- Holds a 690 g battery pack in a pocket of a rover's side plate.
- Datum: the plate's inner face, and the pack's middle.
- Pack: 93 mm wide across the strap and 140.6 mm long; it stands 17.5 mm above the face.
- A foam pad lies between, 60 mm along the strap and 30 mm wide, 2 mm thick as sold, to be squeezed to 1.4 mm.
- Fixing points: one M3 thread on each side, 53.5 mm from the middle.
- Room: the body's rails are 60 mm from the middle on each side; leads cross 20.4 mm above the face.
- Load: jolts of 5 g during transport, 34 N away from the plate.
- Dry inside the body. Four are needed each year, and there is no money for tooling.

Four simple brackets a year with little headroom suit sheet metal: laser-cut from 1 mm stainless steel 304, which takes a 1 mm inside bend, and folded on standard tools.

Four bends make a hat. Its inside height is 17.5 + 1.4 = 18.9 mm, so screwing the feet down squeezes the foam by 0.6 mm and the pack can't rattle. The top lies at 19.9 mm, half a millimetre under the leads. That headroom rules out thicker sheet.

The strap is 30 mm wide, like the foam. At 34 N the foam's load bends the middle by about 17 N x 31.5 mm = 535 N mm. Over 30 x 1² / 6 = 5 mm³ that is 107 MPa, against a yield of at least 205.

The gap above it settles the metal. Aluminium 5052-H32 of that thickness is strong enough, but too limp: at 34 N its middle bows out by about 0.8 mm, even with the sides holding its corners, and presses 0.3 mm into the leads. Stainless steel is nearly three times as stiff, bows by 0.3 mm and stays 0.2 mm clear. For that the strap weighs 36 g instead of 12.

Inside, the hat is 93.2 mm wide, 0.1 mm clear of the pack on each side. The feet end 59 mm from the middle, 1 mm short of the rails, with 3.2 mm holes for the M3 screws.

The model, in build123d:

```python
"""Battery strap. A hat section over the pack, its feet on z = 0.."""

import math
from build123d import *

CLEARANCE = {2: 2.2, 2.5: 2.7, 3: 3.2, 4: 4.3}
PLAY = 0.1
PLATE_T = 8
SKIN = 2
PACK = (140.6, 93, 23.5)
STRAP_T = 1  # stainless steel 304; aluminium would bow into the leads
STRAP_W = 30
STRAP_R = 1
STRAP_END = 59
STRAP_SCREW = 53.5
FOAM_T = 1.4

rise, half = PACK[2] + FOAM_T - (PLATE_T - SKIN), PACK[1] / 2 + PLAY
inside = [(STRAP_END, 0), (half, 0), (half, rise), (-half, rise), (-half, 0), (-STRAP_END, 0)]
outside = [(-STRAP_END, STRAP_T), (-half - STRAP_T, STRAP_T), (-half - STRAP_T, rise + STRAP_T), (half + STRAP_T, rise + STRAP_T), (half + STRAP_T, STRAP_T), (STRAP_END, STRAP_T)]
with BuildPart() as strap:
    with BuildSketch(Plane.XZ) as section:
        Polygon(*inside, *outside, align=None)
        for corners, radius in ((inside[2:4] + outside[1::3], STRAP_R), (outside[2:4] + inside[1::3], STRAP_R + STRAP_T)):
            fillet([v for v in section.vertices() if any(math.dist((v.X, v.Y), c) < 1e-6 for c in corners)], radius)
    extrude(amount=STRAP_W / 2, both=True)
    with GridLocations(2 * STRAP_SCREW, 0, 2, 1):
        Hole(CLEARANCE[3] / 2)

result = strap.part
```
